Each side of a robot's wrist has a short gear train that carries the drive forward to the bend axis. The middle gear of that train is wanted, the same for both sides: 1,200 a year.
- Neighbours: a 24-tooth gear 51.75 mm ahead and a 30-tooth gear 56.25 mm behind, both module 1.5 with 20° pressure angle. All three axes lie in one line.
- It turns on a fixed stud, 15 mm across. Counted from the stud's shoulder, the neighbours' teeth run from -2 to 16.5.
- The stud ends at 16.1 and is closed by an 18 mm washer.
- Tooth force up to 590 N at each mesh, reversing; up to 2,490 rpm, in grease.

Both centre distances give 45 teeth. With the axes in line, the two tooth forces add on the stud to about 1,180 N, so I want a bearing at each side of the gear. Two 15 x 28 x 7 ball bearings with a 2 mm land between them make exactly 16 mm, and that becomes the gear's width. It stays inside its neighbours' teeth at both sides, so small errors in height cost no contact.

The land is simply a 24 mm bore left between two 28 mm seats. The outer rings are pressed in from both sides against it, so the gear needs no circlips or spacers.

An idler's teeth bend both ways in every turn. At 590 N the root sees only about 60 MPa, but the flanks roll constantly, so the gear is case-hardened 16MnCr5 with ground teeth and bearing seats. The body is left solid, as there is little to gain by thinning it.

The model, in CadQuery:

```python
"""Idler gear."""

import math
import cadquery as cq

LEAD_IN = 0.5
PRESSURE_ANGLE = 20
BACKLASH = 0.12
MODULE, TEETH, WIDTH = 1.5, 45, 16
JOURNAL = 0.01  # the 28 mm seats are so much under the outer rings, which are pressed in


def polar(radius, angle):
    return radius * math.cos(math.radians(angle)), radius * math.sin(math.radians(angle))


def half_tooth(module, teeth, radius, play=BACKLASH):
    """Half the angle that an involute tooth takes up at a radius."""
    pitch, angle = module * teeth / 2, math.radians(PRESSURE_ANGLE)
    here = math.acos(min(1, pitch * math.cos(angle) / radius))
    return math.degrees(math.pi / (2 * teeth) - play / (2 * pitch) + (math.tan(angle) - angle) - (math.tan(here) - here))


tip_r = MODULE * (TEETH + 2) / 2
seat_r = (28 - JOURNAL) / 2
rib_r = 24 / 2

# The outside and the bore, with a lead-in on each open edge
blank = (
    cq.Workplane("XZ")
    .polyline([
        (tip_r - LEAD_IN, 0),
        (tip_r, LEAD_IN),
        (tip_r, WIDTH - LEAD_IN),
        (tip_r - LEAD_IN, WIDTH),
        (seat_r + LEAD_IN, WIDTH),
        (seat_r, WIDTH - LEAD_IN),
        (seat_r, 9),
        (rib_r + LEAD_IN, 9),
        (rib_r, 9 - LEAD_IN),
        (rib_r, 7 + LEAD_IN),
        (rib_r + LEAD_IN, 7),
        (seat_r, 7),
        (seat_r, LEAD_IN),
        (seat_r + LEAD_IN, 0),
    ])
    .close()
    .revolve(360, (0, 0), (0, 1))
)

# The gaps between the teeth; a tooth stands on +x
pitch = MODULE * TEETH / 2
root, tip = pitch - 1.25 * MODULE, pitch + 1.2 * MODULE
flank = [(r, 180 / TEETH - half_tooth(MODULE, TEETH, r)) for r in (root, (root + tip) / 2, tip)]
left = [polar(r, a) for r, a in flank]
right = [polar(r, -a) for r, a in flank]
gap = (
    cq.Workplane("XY")
    .moveTo(*left[0])
    .threePointArc(left[1], left[2])
    .lineTo(*right[2])
    .threePointArc(right[1], right[0])
    .close()
    .extrude(WIDTH)
)
gaps = (
    cq.Workplane("XY")
    .polarArray(0, 180 / TEETH, 360, TEETH)
    .eachpoint(lambda loc: gap.val().moved(loc))
)

result = blank.cut(gaps)
```
